At the end of each flipper a small wheel carries a rubber track, and its axle must slide to tension that track. z = 0 is the wheel's middle.

- Wheel: 48 mm wide, with a 15 × 24 × 5 mm bearing flush at each end.
- Supports: two plates, from z = −38 to −28 and from 28 to 38. Each has a slot 15.1 mm wide along the arm.
- One M5 screw in each plate, at z = ±33, pulls the axle toward the tip.
- A loose ring fills the space between the bearing and the plate at the positive end. Nothing does so at the other end.
- The axle doesn't turn. It must not stand out beyond the plates.
- Load: 300 N from the track's tension and 396 N from a landing, at right angles, about 500 N together.
- Mud, water and grit. 80 a year.

Strength is no problem here. Each bearing passes 250 N to a plate 11.5 mm away, which gives 2.9 N·m and about 9 MPa in a 15 mm bar. The tension screws decide the material: their threads are cut across the axle, are reset whenever the track stretches, and live in grit. So it is C45 steel, plated in black zinc.

It is turned from bar, 74 mm long, and ends 1 mm inside each plate's outer face. M5 threads cross it at z = ±33, in the middle of the plates, so each screw pulls straight along its slot.

A collar, 17.5 mm across and 3.85 mm wide, fills the gap at the negative end. It touches only the bearing's inner ring and leaves 0.15 mm to the plate. The other end stays at 15 mm, so the wheel, its bearings and the loose ring slide on from there.

The part in FreeCAD (millimetres):

```python
"""Tip axle."""

import FreeCAD as App
import Part
from FreeCAD import Vector

END_PLAY = 0.3  # of a floating pair of bearings
FLIPPER_X = 304
CHEEK_X, CHEEK_T = 266, 10  # the tension screws lie beside the track, where a straight key reaches them
ARM_X = 332
BLOCK_X = CHEEK_X + CHEEK_T
TIP_BEARING = (15, 24, 5)
TIP_W = 48
TIP_COLLAR = 17.5


def stepped(start, *steps, edge):
    """(radius, z) along turned diameters, each given as (diameter, end), with their open edges chamfered."""
    points = []
    for k, (d, end) in enumerate(steps):
        for z, beside, way in ((steps[k - 1][1] if k else start, k - 1, 1), (end, k + 1, -1)):
            c = min(edge, (d - steps[beside][0]) / 5) if 0 <= beside < len(steps) else edge
            points += [(d / 2 - c, z), (d / 2, z + way * c)][::way] if c > 0 else [(d / 2, z)]
    return points


def half_section(outside):
    """The section that a turned piece is revolved from."""
    points = outside + [(0, outside[-1][1]), (0, outside[0][1]), outside[0]]
    return Part.Face(Part.makePolygon([Vector(r, 0, z) for r, z in points]))


TIP_AXLE = stepped(
    CHEEK_X + 1 - FLIPPER_X,
    (TIP_BEARING[0], BLOCK_X + END_PLAY / 2 - FLIPPER_X),
    (TIP_COLLAR, -TIP_W / 2),
    (TIP_BEARING[0], ARM_X + CHEEK_T - 1 - FLIPPER_X),
    edge=0.2,
)
TENSION_X = [x + CHEEK_T / 2 for x in (CHEEK_X, ARM_X)]

axle = half_section(TIP_AXLE).revolve(Vector(0, 0, 0), Vector(0, 0, 1), 360)
for x in TENSION_X:
    hole = Part.makeCylinder(5 / 2, 2 * TIP_COLLAR, Vector(-TIP_COLLAR, 0, x - FLIPPER_X), Vector(1, 0, 0))
    axle = axle.cut(hole)

result = axle
Part.show(result)
```
